The last link of a tilting waterjet head: it holds the nozzle to the tilt drive. The origin is the cutting point, Z the upright jet. The tilt axis S leans 45 degrees toward +X; N is square to it, upward in the XZ plane.

- Drive flange, 60 mm, at S = 127.5, with a shim, nominally 0.5 mm and lapped to suit each head, between it and the bracket's face at S = 127: M4 on radius 24.5 at 170, 210, 250, 290, 330 and 10 degrees from N (90 = -Y); 4 mm dowels at 190 and 350.
- 3 mm zeroing pin at N = 46, 19 toward -Y, parallel to S.
- Nozzle: 22 mm shank, free from Z = 125 to 147; height adjustable 1 mm either way, then locked.
- Water elbow on S, 38 x 31 mm, seated at S = 109, with a 19.9 mm neck to S = 115 and two M4 at N = ±14. Its gland hexagon, S = 119 to 127, needs a 5/8 inch spanner from -Y. A second gland points to -Y on an axis at S = 95; its hexagon, 21.5 to 29.5 mm from S, needs the same spanner.
- 45 N jet reaction, 23 N m peak about S, spray.
- Jet true to flange and dowels within 0.02 mm.
- 200 yearly.

Two seats at 45 degrees fix where the jet lands. I cut both from one block of 6061-T6 on a five-axis mill, with the flange face and the clamp bore in the same set-up. Aluminium keeps the swinging end light.

The nozzle end is a pinch clamp 20 mm high on the 22 mm long shank, which leaves the 1 mm of adjustment each way. A 2 mm slit opens it to the back, and one M5 screw, 15 mm behind the bore's axis, closes it. The clamp can so be freed, slid and locked with one key.

The hub is 60 mm across, like the flange, and 21 mm thick. A 20 mm bore centres the elbow's neck. A bay 41 mm wide and 9.5 mm deep opens the flange side to the back, so that the spanner swings on the gland with nothing removed, and a leak runs out. The flange screws stand round the bay, counterbored from below with 12 mm of grip.

The part in CadQuery (millimetres):

```python
"""Nozzle bracket. Its origin is the cutting point, where the A axis crosses the clamp's bore."""

from math import acos, asin, cos, hypot, radians, sin, tan
import cadquery as cq

WRIST_ANGLE = 45
PITCH = {3: 0.5, 4: 0.7, 5: 0.8, 6: 1, 8: 1.25}
TAP_DRILL = {3: 2.5, 4: 3.3, 5: 4.2, 6: 5, 8: 6.8}
TAP_DEPTH, RUN_OUT = {3: 10, 4: 11.5, 5: 13, 6: 15, 8: 18}, 3  # blind threads, and the pitches that the drill goes deeper
DRILL_POINT = tan(radians(31)) / 2  # length of a 118 degree point, in diameters
CLEAR = {3: 3.4, 4: 4.5, 5: 5.5, 6: 6.6}
COUNTERBORE = {3: 6, 4: 8, 5: 9.5}
LEAD_IN = 0.5
DOWEL_FIT, REAM_RUN_OUT = 0.02, 1  # dowel holes are reamed this much under or over
ZERO_PIN = 3
A_ZERO = (46, 19)
EDGE = 0.8
GLAND_ROOM_D = 20
BAY_W = 41
OUTPUT_D, OUTPUT_S = 60, 127
BRACKET_SCREWS = (24.5, 6, 170, 40)
BRACKET_DOWELS = (24.5, 2, 190, 160)
BRACKET_GRIP = 12
BRACKET_PIN = (4, 12)
BRACKET_W, BRACKET_END, BRACKET_Z, BRACKET_TOP_Z, BRACKET_S, BRACKET_FLARE_N = 43, -16, 126, 146, 106, 58
BRACKET_SEAT_S, BRACKET_SEAT_D = 109, 54
PINCH_Y, PINCH_Z, PINCH_SEAT, PINCH_WELL, PINCH_SLIT = -15, 136, -9, 9, 2
ELBOW_SCREW_X = 14
ELBOW_THREAD = 8.5
ELBOW_SHOULDER = 14
A_ELBOW_S = BRACKET_SEAT_S - ELBOW_SHOULDER
BAY_S = A_ELBOW_S + ELBOW_SHOULDER + ELBOW_THREAD  # the elbow's screws end under the spanner
SHANK_D = 22


def circle_of(pattern):
    """The points on a bolt circle (radius, number, first angle and step)."""
    radius, count, first, step = pattern
    angles = [radians(first + k * step) for k in range(count)]
    return [(radius * cos(a), radius * sin(a)) for a in angles]


def wrist_xz(s, n=0):
    a = radians(WRIST_ANGLE)
    return s * sin(a) - n * cos(a), s * cos(a) + n * sin(a)


def knee(s, z):
    """Where a face square to the A axis meets a level face."""
    a = radians(WRIST_ANGLE)
    return (s - z * cos(a)) / sin(a), z


def wrist(s):
    """A workplane square to the A axis; its X is N and its normal is S."""
    a = radians(WRIST_ANGLE)
    x, z = wrist_xz(s)
    return cq.Workplane(cq.Plane((x, 0, z), (-cos(a), 0, sin(a)), (sin(a), 0, cos(a))))


BRACKET_REACH = hypot(BRACKET_FLARE_N, BRACKET_W / 2)
BRACKET_TOUCH = asin(BRACKET_W / 2 / BRACKET_REACH) + acos(OUTPUT_D / 2 / BRACKET_REACH)  # where the flanks leave the hub

r, half, touch = OUTPUT_D / 2, BRACKET_W / 2, BRACKET_TOUCH
arm = (
    cq.Workplane("XZ", origin=(0, half, 0))
    .polyline([
        (BRACKET_END, BRACKET_Z),
        knee(BRACKET_S, BRACKET_Z),
        wrist_xz(BRACKET_S, BRACKET_FLARE_N),
        wrist_xz(OUTPUT_S, BRACKET_FLARE_N),
        knee(OUTPUT_S, BRACKET_TOP_Z),
        (BRACKET_END, BRACKET_TOP_Z),
    ])
    .close()
    .extrude(BRACKET_W)
)
hub = (
    wrist(BRACKET_S)
    .moveTo(r * cos(touch), r * sin(touch))
    .threePointArc((-r, 0), (r * cos(touch), -r * sin(touch)))
    .lineTo(BRACKET_FLARE_N, -half)
    .lineTo(BRACKET_FLARE_N, half)
    .close()
    .extrude(OUTPUT_S - BRACKET_S)
)
# All edges of the broad faces, but not the knees
bracket = arm.union(hub).edges("<X or (not (|Y or |(1,0,1)))").chamfer(EDGE)

# Pinch clamp for the nozzle body, slit toward the back
bracket = (
    bracket
    .copyWorkplane(cq.Workplane("XY", origin=(0, 0, BRACKET_TOP_Z)))
    .hole(SHANK_D, BRACKET_TOP_Z - BRACKET_Z)  # H7
    .faces(">Z").edges("%CIRCLE").chamfer(LEAD_IN)
)
slit = cq.Workplane("XY", origin=(0, -half, PINCH_Z)).box(PINCH_SLIT, BRACKET_W, BRACKET_TOP_Z - BRACKET_Z)
drill_end = TAP_DEPTH[5] + RUN_OUT * PITCH[5]
thread = (
    cq.Workplane("XY", origin=(0, PINCH_Y, PINCH_Z))
    .polyline([
        (0, 0),
        (0, 5 / 2),
        (TAP_DEPTH[5], 5 / 2),
        (TAP_DEPTH[5], TAP_DRILL[5] / 2),
        (drill_end, TAP_DRILL[5] / 2),
        (drill_end + DRILL_POINT * TAP_DRILL[5], 0),
    ])
    .close()
    .revolve(360, (0, 0), (1, 0))
)
pinch = cq.Workplane(cq.Plane((BRACKET_END, PINCH_Y, PINCH_Z), (0, 1, 0), (-1, 0, 0)))
bracket = (
    bracket.cut(slit)
    .copyWorkplane(pinch)
    .cboreHole(CLEAR[5], PINCH_WELL, PINCH_SEAT - BRACKET_END, -BRACKET_END)
    .cut(thread)
)

# Hub: seat for the elbow, a spanner bay for each of its glands, screws, dowels and the zero pin's hole
bracket = (
    bracket
    .copyWorkplane(wrist(OUTPUT_S))
    .hole(GLAND_ROOM_D, OUTPUT_S - BRACKET_S)
    .copyWorkplane(wrist(BRACKET_S))
    .circle(BRACKET_SEAT_D / 2)
    .cutBlind(BRACKET_SEAT_S - BRACKET_S)
)
for start, end in ((BAY_S, OUTPUT_S), (BRACKET_S, BRACKET_SEAT_S)):
    bay = (
        wrist(start)
        .center(0, OUTPUT_D / 4)
        .slot2D(OUTPUT_D / 2 + BAY_W, BAY_W, 90)  # open to the back
        .extrude(end - start)
    )
    bracket = bracket.cut(bay)
bracket = (
    bracket
    .copyWorkplane(wrist(OUTPUT_S))
    .pushPoints(circle_of(BRACKET_SCREWS))
    .hole(CLEAR[4], OUTPUT_S - BRACKET_S)
    .copyWorkplane(wrist(BRACKET_S))
    .pushPoints(circle_of(BRACKET_SCREWS))
    .circle(COUNTERBORE[4] / 2)
    .cutBlind(OUTPUT_S - BRACKET_GRIP - BRACKET_S)
    .copyWorkplane(wrist(OUTPUT_S))
    .pushPoints([(-ELBOW_SCREW_X, 0), (ELBOW_SCREW_X, 0)])
    .hole(4, OUTPUT_S - BRACKET_S)
    .copyWorkplane(wrist(OUTPUT_S))
    .pushPoints(circle_of(BRACKET_DOWELS))
    .hole(BRACKET_PIN[0] + DOWEL_FIT, BRACKET_PIN[1] / 2 + REAM_RUN_OUT)
    .copyWorkplane(wrist(OUTPUT_S))
    .pushPoints([A_ZERO])
    .hole(ZERO_PIN, OUTPUT_S - BRACKET_S)  # H7
)

result = bracket
```
